On top of a robot's tower stands an upright stereo camera that looks sideways over the shelves. It needs a housing that people may knock and wipe. Datum: the tower cap's flat top, below the camera's middle lens.
- Camera: 90 mm high, 25 wide, 25 deep, on its own bracket. Three lenses stand one over another, 28, 53.5 and 79 mm above the cap: the outer two 11 mm across, the middle one 8. They lie 1.5 mm behind the camera's front.
- Two M4 threads in the cap, 44 mm apart across the tower, lie 96 mm behind the lens line. Their midpoint is 36 mm back from the camera's front.
- A rib on the cap, 77.4 mm long, 2 thick and 5 high, with round ends, lies across the tower, 25.7 mm ahead of the lens line. Its middle, too, is 36 mm back from the camera's front.
- Nothing may stand more than 24 mm beyond the camera's front.
- The housing comes off from above, without moving the camera.
- 300 a year.

A shell that drops over the camera and is screwed from above leaves the camera alone. It is 84 mm wide, 140 long and 116 high, with 3 mm walls that grow to 4 toward the top of the ramp. The block over the camera is 60 mm long; behind it a hollow ramp falls to 13 mm. Both screws sit in wells in that low end, where a short key reaches them. The front needs no screw, as its wall drops over the cap's rib.

The lens ports flare outward, from about 15 to 19 mm for the outer pair and from about 12 to 14.5 for the middle one, to keep the wall out of the picture. Raised rings, between 4 and 5 mm proud, surround the outer two. Their mouths stand 10 mm ahead of the camera's front and 11.5 ahead of the lenses, so the outer ports leave 79 degrees free from the middle of a lens, and 38 from its whole width. The brief gives no field of view: the camera's data sheet must show that this is enough before the tool is cut, or the rings must be lower.

I mould it in ABS: it is small, in full view, and comes out of the tool with its final colour and surface. The walls have 0.6 degrees of draft and R1.5 to R2 in their inside corners. The top edge across the low end has R2, as hands knock and wipe there and would meet a sharp corner. The outer edges of the rings, which stand out into the same hands' way, have R1. So have the roots of the wells under the ramp, where a knock could start a crack from a sharp corner. The rings and ports face sideways, so the tool needs one slide.

The model, in FreeCAD:

```python
"""Head. z = 0 is the cap's flat top; x runs the way the camera looks, and y toward the low end.
The middle of the camera's front stands over x = 257, y = -76. TOWER_TOP, HEIGHT and HEAD_LENS_ZS count from the floor."""

import math
import FreeCAD as App
import Part
from FreeCAD import Vector

UP = Vector(0, 0, 1)
RIGHT = Vector(1, 0, 0)
BOTH = (-1, 1)
CLEAR = {3: 3.4, 4: 4.5, 5: 5.5, 6: 6.6, 8: 9}
DRAFT = 0.6  # on the walls, in degrees
LEAN = math.tan(math.radians(DRAFT))
WALL = 3
INSIDE_R = WALL / 2
ROOT_R = WALL / 3  # at the roots of the screw wells
TOWER_TOP = 1714
HEIGHT = 1830
HEAD_X, HEAD_Y, HEAD_BLOCK, RAMP_FOOT, RAMP_TOP, HEAD_R = (179, 263), (-106, 34), 60, 13, 62, 5
HEAD_LENS_ZS, HEAD_LENS, HEAD_PORTS = (1742, 1793), (26, 4), ((14, 19), (11, 15))  # rings; outer and middle ports, inside and at the mouth; on the shelf side
HEAD_SCREW_SEAT = 3

HEAD_MIDDLE, HEAD_LENS_Y = sum(HEAD_X) / 2, HEAD_Y[0] + HEAD_BLOCK / 2
HEAD_MARKS = [Vector(HEAD_MIDDLE + a * 44 / 2, HEAD_Y[1] - 14, 0) for a in BOTH]
FAR = 400


def head_body(inset):
    front, rear, top = HEAD_Y[0] + inset, HEAD_Y[1] - inset, HEIGHT - TOWER_TOP - inset
    back, lean = HEAD_Y[0] + HEAD_BLOCK - inset, LEAN * top

    x = HEAD_MIDDLE - FAR
    toe = Vector(x, rear - LEAN * RAMP_FOOT, RAMP_FOOT - inset)
    knee = Vector(x, back + lean / 2, RAMP_TOP - inset)
    outline = Part.makePolygon([
        toe,
        Vector(x, rear, 0),
        Vector(x, front, 0),
        Vector(x, front + lean, top),
        Vector(x, back, top),
        knee,
    ])
    chord = toe - knee
    ramp_r = 85 + inset
    sagitta = ramp_r - math.sqrt(ramp_r**2 - (chord.Length / 2) ** 2)
    middle = (knee + toe) * 0.5 + Vector(0, chord.z, -chord.y) * (sagitta / chord.Length)
    ramp = Part.Arc(knee, middle, toe).toShape()
    profile = Part.Face(Part.Wire(outline.Edges + [ramp]))
    body = profile.extrude(Vector(2 * FAR, 0, 0))
    ridges = [e for e in body.Edges if e.Length > FAR and e.CenterOfMass.z > top - 0.01]
    body = body.makeFillet(HEAD_R - inset, ridges)

    half, tall = (HEAD_X[1] - HEAD_X[0]) / 2 - inset, 2 * top
    section = [
        Vector(HEAD_MIDDLE - half, -FAR / 2, 0),
        Vector(HEAD_MIDDLE + half, -FAR / 2, 0),
        Vector(HEAD_MIDDLE + half - LEAN * tall, -FAR / 2, tall),
        Vector(HEAD_MIDDLE - half + LEAN * tall, -FAR / 2, tall),
    ]
    walls = Part.Face(Part.makePolygon(section + section[:1])).extrude(Vector(0, FAR, 0))
    body = body.common(walls).removeSplitter()

    faces = sorted(body.Faces, key=lambda f: f.CenterOfMass.x)
    sides = [e for face in (faces[0], faces[-1]) for e in face.Edges if e.CenterOfMass.z > 0.1]
    end_face = max(body.Faces, key=lambda f: f.CenterOfMass.y)
    low_end = max(end_face.Edges, key=lambda e: e.CenterOfMass.z)  # the top edge across it
    return body.makeFillet(INSIDE_R if inset else 2, sides + [low_end])


HEAD_LENSES = [Vector(HEAD_X[1] + HEAD_LENS[1], HEAD_LENS_Y, z - TOWER_TOP) for z in HEAD_LENS_ZS]
HEAD_PROJECTOR = [Vector(HEAD_X[1], HEAD_LENS_Y, sum(HEAD_LENS_ZS) / 2 - TOWER_TOP)]

ring, proud = HEAD_LENS
rings = [Part.makeCone(ring / 2, ring / 2 - 1, proud + 1.5, p - RIGHT * (proud + 1.5), RIGHT) for p in HEAD_LENSES]
head = head_body(0).fuse(rings).removeSplitter()
head = head.makeFillet(1, [e for e in head.Edges if e.CenterOfMass.x > HEAD_X[1] + proud - 0.01])  # the rings' outer edges
head = head.cut(head_body(WALL))
head = head.fuse([Part.makeCone(6.2, 6.4, RAMP_FOOT - 1, p, UP) for p in HEAD_MARKS]).removeSplitter()

# The ramp's underside is the only round face with openings in it: there the wells have their roots.
roots = [
    e
    for face in head.Faces
    if isinstance(face.Surface, Part.Cylinder)
    for root in face.Wires
    if not root.isSame(face.OuterWire)
    for e in root.Edges
]
head = head.makeFillet(ROOT_R, roots)

tools = [Part.makeCone(4, 4.3, 15, p + UP * HEAD_SCREW_SEAT, UP) for p in HEAD_MARKS]
for places, (inside, mouth), rim_h in zip((HEAD_LENSES, HEAD_PROJECTOR), HEAD_PORTS, (proud, 0)):
    depth = rim_h + WALL + 2
    tools += [Part.makeCone(inside / 2, mouth / 2, depth, p - RIGHT * depth, RIGHT) for p in places]
tools += [Part.makeCylinder(CLEAR[4] / 2, HEAD_SCREW_SEAT + 1, p - UP * 0.5, UP) for p in HEAD_MARKS]
for tool in tools:
    head = head.cut(tool)

result = head.removeSplitter()
Part.show(result)
```
